- Carries a generator set's starter battery on the skid's side rail. Yearly quantity: 300.
- Battery: 353 mm long, 175 mm wide, 190 mm high, 24 kg. Datum: the middle of its footprint, with its length along the rail.
- The rail's flat top supports only what lies more than 46 mm outboard of the datum. Its outer side is 135 mm outboard.
- Inboard the battery hangs over a fuel tank, whose top is 30 mm lower than the rail's. No spanner fits in there.
- The rail has 9 mm holes 110 mm outboard, at 0 and 150 mm either way along it.
- A strap over the battery's middle holds it down, with M8 bolts 110 mm inboard and outboard. The outboard one also passes through the rail.
- The battery is changed from outside the skid, so that side must stay low.

Most of the battery hangs inboard of the rail, so the tray is a short cantilever. I fold it from 3.04 mm S235, laser cut, and powder coat it.

Two upstands, 30 mm high and 356 mm apart inside, hold the battery's ends. They run across the rail and so stiffen the overhang too. The long sides stay open, so the battery comes in from outside with only a small lift, over the 8 mm heads of the tray's two bolts, and the strap holds it there.

A gap of the battery's own length, 353 mm, would leave no play, and the powder coat and the folding tolerance could make it too tight for the battery to go in. The 356 mm give 1.5 mm at each end.

Suppose the whole 235 N sat on the battery's inner edge, 133 mm from the rail's support. That is 31 N m. The floor alone, 356 x 3.04² / 6 = 548 mm³, would see 57 MPa.

The tray is 252 mm wide, 16 mm beyond the strap's bolts on each side, and stays within the rail's outer face. Three 9 mm holes match the rail. The inboard strap bolt gets a weld nut under the tray, because no spanner reaches it above the tank.

CAD program (FreeCAD, mm):

```python
"""Battery tray. The origin is on the rail's top, a floor's thickness below the middle of the battery's footprint; x runs along the rail, y points outboard."""

import FreeCAD as App
import Part
from FreeCAD import Vector

BEND_R = {0.25: 0.3, 1.52: 2, 1.9: 2, 2.66: 3, 3.04: 4, 4.76: 6, 6.35: 8, 9.53: 12}  # inside bend radius for each gauge
CLEAR = {4: 4.5, 5: 5.5, 6: 6.6, 8: 9, 10: 11, 12: 13.5, 14: 15, 16: 17.5}
WELD_NUTS = {6: (8, 11, 5, 0.75), 8: (10.5, 14, 6.5, 0.9), 10: (12.5, 17, 8, 1.15)}  # DIN 929: hole, flats, height, pilot
SIDES = (-1, 1)
BATTERY_L = 353
BATTERY_PLAY = 1.5  # at each end, for the powder coat and the folding tolerance
TRAY_T = 3.04
TRAY_BOLT_Y = 110
TRAY_BOLTS = [(s * 150, TRAY_BOLT_Y) for s in SIDES]
STRAP_BOLTS = [(0, s * TRAY_BOLT_Y) for s in SIDES]


def block(half_x, half_y, bottom, top, radius):
    """A box centred on the z axis, its two bottom edges along y rounded."""
    box = Part.makeBox(2 * half_x, 2 * half_y, top - bottom, Vector(-half_x, -half_y, bottom))
    edges = [e for e in box.Edges if abs(e.CenterOfMass.y) < 1e-6 and abs(e.CenterOfMass.z - bottom) < 1e-6]
    return box.makeFillet(radius, edges)


def holes(start, end, diameter, spots):
    return [Part.makeCylinder(diameter / 2, end - start + 2, Vector(x, y, start - 1)) for x, y in spots]


half = BATTERY_L / 2 + BATTERY_PLAY + TRAY_T
inner = BEND_R[TRAY_T]
tray = block(half, TRAY_BOLT_Y + 16, 0, 30, inner + TRAY_T)
tray = tray.cut(block(half - TRAY_T, TRAY_BOLT_Y + 17, TRAY_T, 40, inner))
tray = tray.cut(holes(0, TRAY_T, CLEAR[8], TRAY_BOLTS + STRAP_BOLTS[1:]))
tray = tray.cut(holes(0, TRAY_T, WELD_NUTS[8][0], STRAP_BOLTS[:1]))

result = tray
Part.show(result)
```
